- Left half of a closed gearbox that drives a cat toy's rear axle. It carries the motor and keeps lint out.
- Datum: axle axis at the joint of the halves; X ahead, Y up, Z right, in mm.
- Axle: 2 mm steel. The left wheel's hub ends at Z -17.35 and needs 0.25 of play.
- Gear pin: 1.5 x 10 steel at (7.21, 5.05), Z -4.4 to 5.6, held here. Its gear ends at Z -2.4.
- Axle gear: 13.7 across, its hub reaching Z -5.2.
- Motor: at (15.67, 1.97), Z 0 to -15; 12 across, flats 10 apart facing ±X; terminals at the rear.
- Right half: slots 1.48 wide at (-2.3, 9.1), (16.1, 10.3), (21.9, -3.5); a 2 x 8 screw at (7.21, 16.55) through 2.5. It has the other axle bearing, Z 4.8 to 7.1, and a 1.53 mm seat for the gear pin's free end from Z 3.8.
- Chassis posts: X -11.3 and 26.6, top Y 0.8, Z 0, 2 mm screws.
- Load: 40 N down at Z -14.8, above the axle.
- 200,000 a year.

Both gear centres and the axle must keep their distances, so this half holds pin, motor and axle bearing in one ABS injection moulding. One core forms all three seats, which keeps them in line. The axle gear runs nearer the right half's bearing, though, so its distance from the pin also depends on how true that half is moulded between its bearing and its pin seat. That half centres on the pin, with 0.03 mm of play against 0.08 mm at the pegs, which keep it from turning about the pin.

A sleeve carries the axle out to Z -17.1, which leaves the hub its 0.25 mm. Only the last 3 mm runs on the axle, at 2.1 mm bore; the rest is relieved. At 40 N that bearing sees 40/(2 x 3) = 6.7 MPa.

The pin presses into a 1.48 mm bore. The motor's flats key it in its pocket, where four small crush ribs centre it. Its play there is 0.35 mm a side at the mouth, which draft narrows to 0.09 mm at the end wall. A window in the end wall lets the terminals out.

Three 1.4 mm pegs enter the other half's slots. Walls are 1 mm and end plates 1.2 mm. Half lugs 2.2 mm thick rest on the chassis posts.

CAD program (build123d, mm):

```python
"""Gear case. The left half: it carries the motor, the gear pin and the long axle bearing."""

import math
from build123d import *

RIB = 1.1
DRAFT = 1
FINE_DRAFT = 0.6
SCREW_D = 2
SCREW_L = 8
PILOT_D = 1.6
CLEAR_D = 2.2
TRACK = 30
AXLE_D = 2
AXLE_RUN_D = 2.1
END_PLAY = 0.5
HUB_L = 5.3
ROOT_R = 0.4  # blend at the roots of the axle sleeve and the pin's boss
CASE_CORNER_R = 0.5
MODULE = 0.4
PINION_TEETH, FIRST_WHEEL_TEETH, SECOND_PINION_TEETH, AXLE_GEAR_TEETH = 9, 36, 11, 33  # 4 x 3 = 12 : 1
PIN_ANGLE, MOTOR_ANGLE = 35, -20  # lines of centres, from the axle to the pin and on to the motor
PIN_AT = Vector(MODULE * (SECOND_PINION_TEETH + AXLE_GEAR_TEETH) / 2, 0).rotate(Axis.Z, PIN_ANGLE)
MOTOR_AT = PIN_AT + Vector(MODULE * (PINION_TEETH + FIRST_WHEEL_TEETH) / 2, 0).rotate(Axis.Z, MOTOR_ANGLE)
MOTOR_D = 12
MOTOR_FLATS = 10
MOTOR_L = 15
BUSH_D = 4
TAB_Y = 4
GEAR_PIN_Z = -4.4
PIN_PRESS_D = 1.48
CASE_Y = -5
CASE_WALL = 1
CASE_PLATE = 1.2
CASE_DEPTH = 7
AXLE_ROOM_R, WHEEL_ROOM_R, MOTOR_PLAY = 7.2, 8, 0.35
WHEEL_ROOMS = [(Vector(0, (AXLE_RUN_D - AXLE_D) / 2), AXLE_ROOM_R), (PIN_AT, WHEEL_ROOM_R)]  # under weight the axle rides at the top of its bearings
CRUSH_RIBS, CRUSH_D, CRUSH = [((MOTOR_FLATS / 2, 0), 0), *[(Vector(MOTOR_D / 2, 0).rotate(Axis.Z, angle), angle) for angle in (85, -65, -133)]], 1, 0.04
CASE_HALF_SPAN = (TRACK - HUB_L - END_PLAY) / 2  # from the centre line to the end of each bearing
SLEEVE_D, BEARING_L, PIN_BOSS_D = 4.8, 3, 3.5
PEGS = [(-2.3, 9.1), (16.1, 10.3), (21.9, -3.5)]
PEG_D = 1.4
PEG_L = 3
PEG_BOSS_D = 3.8
LUGS_X, LUG_Y, LUG_T, LUG_W, LUG_END = (-11.3, 26.6), 0.8, 2.2, 5.6, 2.4
CASE_SCREW, EAR_BOSS_D, LID_EAR_T = PIN_AT + Vector(0, 11.5), 5, 2.5  # draws the halves together above the gears
FIRST_WHEEL_Z = 1.6
SECOND_PINION_W = 4
GEAR_FLOAT = 0.2
STANDING = (Align.CENTER, Align.CENTER, Align.MIN)
HANGING = (Align.CENTER, Align.CENTER, Align.MAX)


def boss(x, y, z0, z1, d, mode=Mode.ADD):
    """A drafted boss or cored hole, d across at z0 and narrowing toward z1."""
    with Locations(Plane((x, y, z0), x_dir=(1, 0, 0), z_dir=(0, 0, z1 - z0))):
        Cone(d / 2, d / 2 - abs(z1 - z0) * math.tan(math.radians(DRAFT)), abs(z1 - z0), align=STANDING, mode=mode)


def rib(a, b, z0, z1, thick=RIB, mode=Mode.ADD):
    """A drafted rib from a to b in plan, with its root at z0."""
    a, b = Vector(*a, z0), Vector(*b, z0)
    with BuildSketch(Plane((a + b) / 2, x_dir=b - a, z_dir=(0, 0, z1 - z0))) as root:
        Rectangle((b - a).length, thick)
    extrude(root.sketch, abs(z1 - z0), taper=FINE_DRAFT, mode=mode)


def bore(x, y, z0, z1, d, lead_in=0.2):
    """A straight hole from z0 to z1, with a lead-in at z0."""
    with Locations(Plane((x, y, z0), x_dir=(1, 0, 0), z_dir=(0, 0, z1 - z0))):
        Cylinder(d / 2, abs(z1 - z0), align=STANDING, mode=Mode.SUBTRACT)
        Cone(d / 2 + lead_in, d / 2, lead_in, align=STANDING, mode=Mode.SUBTRACT)


def blend(x, y, z, d, way=1, radius=ROOT_R):
    """The round at the root of a boss that is d across there; way is 1 if it stands on a face and -1 if it hangs from it."""
    with BuildPart(mode=Mode.PRIVATE) as ring:
        with BuildSketch(Plane.XZ):
            r = d / 2 - 0.03
            Polygon((r - 0.3, -0.2 * way), (r + radius, -0.2 * way), (r + radius, 0), (r, radius * way), (r - 0.3, radius * way), align=None)
            with Locations((r + radius, radius * way)):
                Circle(radius, mode=Mode.SUBTRACT)
        revolve()
    add(Pos(x, y, z) * ring.part)


def corners(shape, inside=True):
    """The edges at which two faces meet in a sharp inside corner, or else in an outside one."""
    normals = {}
    for face in shape.faces():
        for edge in face.edges():
            normals.setdefault(edge, []).append(face.normal_at(edge @ 0.5))
    return ShapeList(edge for edge, (a, *b) in normals.items()
                     if b and a.get_angle(b[0]) > 30 and shape.solid().is_inside(edge @ 0.5 + (a - b[0]) * 0.02) == inside)


def pilot(x, y, z0, z1):
    """The drafted hole in which a screw cuts its thread, with a lead-in at z0."""
    slope = math.tan(math.radians(FINE_DRAFT))
    mouth = PILOT_D / 2 + SCREW_D * slope
    with Locations(Plane((x, y, z0), x_dir=(1, 0, 0), z_dir=(0, 0, z1 - z0))):
        Cone(mouth, mouth - abs(z1 - z0) * slope, abs(z1 - z0), align=STANDING, mode=Mode.SUBTRACT)
        Cone(mouth + 0.3, mouth - 0.1, 0.4, align=STANDING, mode=Mode.SUBTRACT)


def motor_face(more=0):
    with BuildSketch() as face:
        Circle(MOTOR_D / 2 + more)
        Rectangle(MOTOR_FLATS + 2 * more, 2 * MOTOR_D, mode=Mode.INTERSECT)
    return face.sketch


def case_block(depth, pod_depth, more, mode=Mode.ADD):
    """The rooms of the two wheels and the motor, grown by more, from the joint of the halves to a depth."""
    for at, r in WHEEL_ROOMS:
        boss(at.X, at.Y, 0, depth, 2 * (r + more), mode)
    extrude(Plane(MOTOR_AT, x_dir=(1, 0, 0), z_dir=(0, 0, depth)) * motor_face(MOTOR_PLAY + more), abs(pod_depth), taper=DRAFT, mode=mode)


def case_half(block, ear_depth):
    """What both halves have on their block: the webbed ear for their screw, and the two split lugs with rounded roots."""
    with BuildPart() as half:
        add(block)
        boss(CASE_SCREW.X, CASE_SCREW.Y, 0, ear_depth, EAR_BOSS_D)
        rib((PIN_AT.X, PIN_AT.Y), (CASE_SCREW.X, CASE_SCREW.Y), 0, ear_depth, EAR_BOSS_D - 0.4)
        rib((LUGS_X[0] - LUG_END, LUG_Y + LUG_T / 2), (LUGS_X[1] + LUG_END, LUG_Y + LUG_T / 2), 0, math.copysign(LUG_W / 2, ear_depth), LUG_T)
        fillet(corners(half.part).filter_by(lambda edge: edge.bounding_box().min.Z > -LUG_W), CASE_CORNER_R)
        with Locations(*[(x, LUG_Y, 0) for x in LUGS_X]):
            Cylinder(CLEAR_D / 2, 4 * LUG_T, rotation=(90, 0, 0), mode=Mode.SUBTRACT)
    return half.part


plate, end = CASE_PLATE - CASE_DEPTH, CASE_Y - CASE_HALF_SPAN
with BuildPart() as block:
    case_block(-CASE_DEPTH, -MOTOR_L - CASE_PLATE, CASE_WALL)
    for x, y in PEGS:
        boss(x, y, 0, -CASE_DEPTH, PEG_BOSS_D)
    rib((0, 0), PEGS[0], 0, -CASE_DEPTH, PEG_BOSS_D - 0.5)
with BuildPart() as case:
    add(case_half(block.part, -CASE_DEPTH))
    case_block(plate, -MOTOR_L, 0, Mode.SUBTRACT)
    boss(0, 0, plate, end, SLEEVE_D)
    blend(0, 0, -CASE_DEPTH, SLEEVE_D, -1)
    boss(0, 0, plate, end + BEARING_L, AXLE_RUN_D + 0.5, Mode.SUBTRACT)
    bore(0, 0, end, end + BEARING_L, AXLE_RUN_D)
    pin_seat = FIRST_WHEEL_Z - SECOND_PINION_W - GEAR_FLOAT
    boss(PIN_AT.X, PIN_AT.Y, plate, pin_seat, PIN_BOSS_D)
    blend(PIN_AT.X, PIN_AT.Y, plate, PIN_BOSS_D)
    bore(PIN_AT.X, PIN_AT.Y, pin_seat, GEAR_PIN_Z, PIN_PRESS_D)
    pilot(CASE_SCREW.X, CASE_SCREW.Y, 0, LID_EAR_T - SCREW_L - 0.6)
    for at, facing in CRUSH_RIBS:
        with Locations(MOTOR_AT + Vector(at) + Vector(CRUSH_D / 2 - CRUSH, 0, -CRUSH_D).rotate(Axis.Z, facing)):
            Cylinder(CRUSH_D / 2, MOTOR_L - CRUSH_D / 2, align=HANGING)
            Cone(CRUSH_D / 2, 0.2, CRUSH_D - 0.1, align=STANDING)
    # window for the motor's terminals
    with BuildSketch(Plane.XY.offset(-MOTOR_L)):
        with Locations(MOTOR_AT):
            SlotOverall(2 * TAB_Y + 2.4, BUSH_D + 0.6, rotation=90)
    extrude(amount=-CASE_PLATE, mode=Mode.SUBTRACT)
    for x, y in PEGS:
        boss(x, y, -CASE_DEPTH, -1.5, PEG_D, Mode.SUBTRACT)
        with Locations((x, y)):
            Cylinder(PEG_D / 2, PEG_L, align=STANDING)
    chamfer(case.edges().group_by(Axis.Z)[-1], 0.3)

result = case.part
```
